This housing covers a robot vacuum's brush roller, leads its dirt to the dustbin and carries the roller's drive; 60,000 a year. From the floor below the robot's centre (x right, y forward), the roller lies along x at y −18, z 18, is 144 mm long and reaches 18.8 mm from its axis. The chassis opening spans x ±77.4, y −44.3 to 6.6, and between y −32.5 and −2 it reaches from x −85.6 to 99, with screw posts topped at z 19 at (−5, 11), (25, 11) and (±82.5, −38.5). The bin's mouth, x ±50 and z 24 to 36, faces y −44 through a foam seal. A guard, open for the roller, lies under the housing at z 6.5; its ramp, 99 mm wide, fills the foot of the rear wall up to z 18.7. A 25.7 mm bearing cap comes up with the roller and slides into the left end from outside. A 13 mm drive boss enters the right end from the side, and its hexagon reaches 4.5 mm into the roller; the drive's screws meet x 77 at (y −29, z 44) and (8, 21.6). An air duct rests at z 44.5, screwed at (−46, −22) and (25, −22). Suction reaches 2,600 Pa, roller torque 0.095 N m.

One moulding should hold roller, drive and duct in line, so that nothing needs setting on the assembly line. ABS is stiff enough with 2 mm walls.

In front, the roof is an arc of 20 mm inside radius round the roller's axis, which clears the bristles by 1.2 mm. Behind the axis it runs flat to the rear wall, which leaves dirt room to reach the mouth. The ends stand 3 mm off the roller. Both have arched notches, open below: the left one so the roller can be lifted in and out from underneath with its bearing cap, the right one, for the drive's boss, so the mould draws it without a slide. To come out, with the guard off, roller and cap first slide 5 mm left, off the drive's hexagon; the cap leaves the left notch and the roller's 21 mm end takes its place.

The rear wall has the 100 x 12 mm mouth. A flange 1.8 mm thick extends 7 mm past it on each side and up to the duct, to back the seal. Under the mouth runs a 5 mm bar, and below that the wall is open for the guard's ramp. Four ears, 2 mm thick, sit on the posts. Two lugs take the drive's screws and two bosses the duct's.

The mould parts at the ears. One slide forms the mouth and two core the drive's screw holes; everything else draws up or down.

CAD program (build123d, mm):

```python
"""Roller tray."""

import math
from build123d import *

WALL = 2
DRAFT = 0.6
CLEAR = 3.3
PILOT_S = 1.75
BOSS_S = 5
MOUTH_X, MOUTH_Z = 50, (24, 36)
ROLLER_Y = -18
ROLLER_D = 36
ROLLER_Z = ROLLER_D / 2
TRAY_X, TRAY_R, TRAY_FOOT, TRAY_BACK, TRAY_EAR_Z = 77, 22, 6.5, -44, 19
TRAY_TOP = ROLLER_Z + TRAY_R
TRAY_EARS = [(-5, 11), (25, 11), (-82.5, -38.5), (82.5, -38.5)]
BELT_MOUNTS = [(-11, 26), (26, 3.6)]
DUCT_Z, DUCT_EARS = (44.5, 54.5), [(-46, -22), (25, -22)]


def polar(r, angle, centre=(0, 0)):
    return centre[0] + r * math.cos(math.radians(angle)), centre[1] + r * math.sin(math.radians(angle))


def bearing(a, b):
    return math.degrees(math.atan2(b[1] - a[1], b[0] - a[0]))


def rectangle(x0, x1, y0, y1, r=0):
    with BuildSketch() as s:
        with Locations(((x0 + x1) / 2, (y0 + y1) / 2)):
            RectangleRounded(abs(x1 - x0), abs(y1 - y0), r) if r else Rectangle(abs(x1 - x0), abs(y1 - y0))
    return s.sketch


def discs(d, *centres):
    with BuildSketch() as s:
        with Locations(*centres or [(0, 0)]):
            Circle(d / 2)
    return s.sketch


def polygon(points, r=0):
    area = sum(a[0] * b[1] - a[1] * b[0] for a, b in zip(points, [*points[1:], points[0]]))
    with BuildSketch() as s:
        Polygon(*(points if area > 0 else points[::-1]), align=None)
        if r:
            fillet(s.vertices(), r)
    return s.sketch


def hull(*circles, grow=0):
    """A band drawn round circles (x, y, radius), given anticlockwise."""
    circles = [((x, y), r + grow) for x, y, r in circles]
    pairs = list(zip(circles, [*circles[1:], circles[0]]))
    ways = [bearing(a, b) - math.degrees(math.acos((ra - rb) / math.dist(a, b))) for (a, ra), (b, rb) in pairs]
    with BuildSketch() as s:
        with BuildLine():
            for k, ((a, ra), (b, rb)) in enumerate(pairs):
                CenterArc(a, ra, ways[k - 1], (ways[k] - ways[k - 1]) % 360)
                Line(polar(ra, ways[k], a), polar(rb, ways[k], b))
        make_face()
    return s.sketch


def prism(outline, z0, z1, angle=DRAFT, plane=Plane.XY):
    """The outline at z0, narrowing toward z1 by the draft angle."""
    base, solids = plane.offset(z0), []
    for face in outline.faces():
        solid = Solid.extrude(base * face, plane.z_dir * (z1 - z0))
        sides = [f for f in solid.faces() if abs(f.normal_at().dot(plane.z_dir)) < 0.5]
        solids.append(solid.draft(sides, base, angle if z1 > z0 else -angle) if angle else solid)
    return Part(solids)


def rise(outline, z0, z1, angle=DRAFT, plane=Plane.XY):
    add(prism(outline, z0, z1, angle, plane))


def sink(outline, z0, z1, angle=DRAFT, plane=Plane.XY):
    add(prism(outline, z0, z1, angle, plane), mode=Mode.SUBTRACT)


def plate(outline, z0, z1, plane=Plane.XY):
    rise(outline, z0, z1, 0, plane)


def pierce(outline, z0, z1, plane=Plane.XY):
    sink(outline, z0, z1, 0, plane)


FRONT = Plane(origin=(0, 0, 0), x_dir=(1, 0, 0), z_dir=(0, -1, 0))  # sketches in x and z; depths count toward the rear


def trough(inset, z0):
    """The roller's housing, or with an inset the room in it."""
    x, r, top = TRAY_X - inset, TRAY_R - inset, TRAY_TOP - inset
    plan = rectangle(-x, x, ROLLER_Y - r - 0.5, ROLLER_Y + r) + rectangle(inset - MOUTH_X - WALL, MOUTH_X + WALL - inset, TRAY_BACK + inset * 0.9, ROLLER_Y)
    side = rectangle(-60, ROLLER_Y, 0, top) + rectangle(-60, 20, 0, ROLLER_Z) + discs(2 * r - 0.02, (ROLLER_Y, ROLLER_Z))
    walls = prism(plan, z0, top + 1) if inset else prism(plan, TRAY_EAR_Z, top + 1) + prism(plan, TRAY_EAR_Z, z0)
    return walls & prism(side, -90, 90, 0, Plane.YZ)


def arch(r):
    """A notch round the roller's axis, open below, in y and z."""
    return hull((ROLLER_Y, -r, r + 0.4), (ROLLER_Y, ROLLER_Z, r))


def mount_lugs():
    """The lugs for the drive's screws, in y and z: one on the roof and one on the front wall."""
    (u0, v0), (u1, v1) = [(ROLLER_Y + u, ROLLER_Z + v) for u, v in BELT_MOUNTS]
    return polygon([(u0 - 2.8, TRAY_TOP - 1), (u0 + 2.8, TRAY_TOP - 1), (u0 + 2.6, v0 + 2.6), (u0 - 2.6, v0 + 2.6)]) + polygon([(TRAY_R + ROLLER_Y - 1, v1 - 2.6), (u1 + 2.6, v1 - 2.6), (u1 + 2.5, v1 + 2.6), (TRAY_R + ROLLER_Y - 2, v1 + 2.6)])


def tray_mouth():
    """The window for the dirt; the bar under it backs the seal."""
    return prism(rectangle(-MOUTH_X, MOUTH_X, *MOUTH_Z), -TRAY_BACK + 30, -TRAY_BACK - 3, 0, FRONT)


def tray_notches():
    """The way of the guard's ramp, the seat of the bearing cap and the way of the drive."""
    return [prism(rectangle(-MOUTH_X, MOUTH_X, TRAY_BACK - 3, TRAY_BACK + 4), TRAY_FOOT - 0.1, TRAY_EAR_Z), prism(arch(13), -TRAY_X - 1, WALL + 1 - TRAY_X, 0, Plane.YZ), prism(arch(6.7), TRAY_X - WALL - 1, TRAY_X + 1, 0, Plane.YZ)]


with BuildPart() as tray:
    add(trough(0, TRAY_FOOT))
    rise(rectangle(-MOUTH_X - 7, MOUTH_X + 7, TRAY_BACK, TRAY_BACK + 1.8), TRAY_EAR_Z, DUCT_Z[0] - 0.2)
    for x, y in TRAY_EARS:
        root = (x, ROLLER_Y + TRAY_R - 4) if y > 0 else (math.copysign(TRAY_X - 5, x), y + 3)
        plate(hull((x, y, 3.3), (*root, 4.5)), TRAY_EAR_Z, TRAY_EAR_Z + WALL)
    plate(mount_lugs(), TRAY_X - 9, TRAY_X, Plane.YZ)
    rise(discs(BOSS_S, *DUCT_EARS), TRAY_TOP - 0.5, DUCT_Z[0])
    add(trough(WALL, TRAY_FOOT - 0.1), mode=Mode.SUBTRACT)
    add([*tray_notches(), tray_mouth()], mode=Mode.SUBTRACT)
    pierce(discs(CLEAR, *TRAY_EARS), TRAY_EAR_Z, TRAY_EAR_Z + WALL)
    pierce(discs(PILOT_S, *DUCT_EARS), TRAY_TOP - 1, DUCT_Z[0])
    pierce(discs(PILOT_S, *[(ROLLER_Y + u, ROLLER_Z + v) for u, v in BELT_MOUNTS]), TRAY_X - 7, TRAY_X, Plane.YZ)

result = tray.part
```
